In a robot's knee, a steel axle of 24.98 mm runs through two taper roller bearings and both cheeks of an aluminium fork. This part supports the axle's free end in the outer cheek and lets one M6 screw in the axle's end clamp the bearings' inner rings and the spacer between them, without pulling the cheeks together. From the outer bearing's end face, the cheek begins at 1 mm and ends at 9 mm, with a 30 mm bore; the axle ends at 8 mm and has a thread 10 mm deep. The bearing's inner ring has a 25 mm bore. The knee loads this end with about 11 kN across the axle. Needed: 200 a year, for dry indoor use.

The clamping force must go past the cheek, not through it. So the part is a cup that slides in the cheek: 29.98 mm outside in a 30 mm bore, and 25 mm inside over the axle. Its rim passes the 1 mm gap and bears on the bearing's inner ring.

The cup is 9 mm deep and the axle enters by 8, so 1 mm stays free at its floor and the screw always pulls on the bearing. The floor is 3 mm thick, with a 7 mm hole for the M6 screw.

On the aluminium, 11 kN over 30 × 7.6 mm is 48 MPa; on the axle, between the chamfers, over 25 × 6.6 mm, it is 67 MPa. Pre-hardened 42CrMo4 takes that without later heat treatment, so the bore keeps its size. The cup is turned from bar, parted off and blackened.

The part in CadQuery (millimetres):

```python
"""Axle bush. It slides in the outer cheek, so that the axle's screw clamps cones and spacer to the inner one and doesn't bend the fork."""

import cadquery as cq

LEAD = 0.4  # lead-in chamfer of seats and spigots

KNEE_SLIDER = 30
KNEE_CHEEK = 9
KNEE_AXLE = 25

bush = (
    cq.Workplane("XY")
    .circle((KNEE_SLIDER - 0.02) / 2)
    .extrude(KNEE_CHEEK + 3)
    .faces("<Z")
    .workplane()
    .cboreHole(7, KNEE_AXLE, KNEE_CHEEK)
    .faces("<Z")
    .edges()
    .chamfer(LEAD)
)

result = bush
```
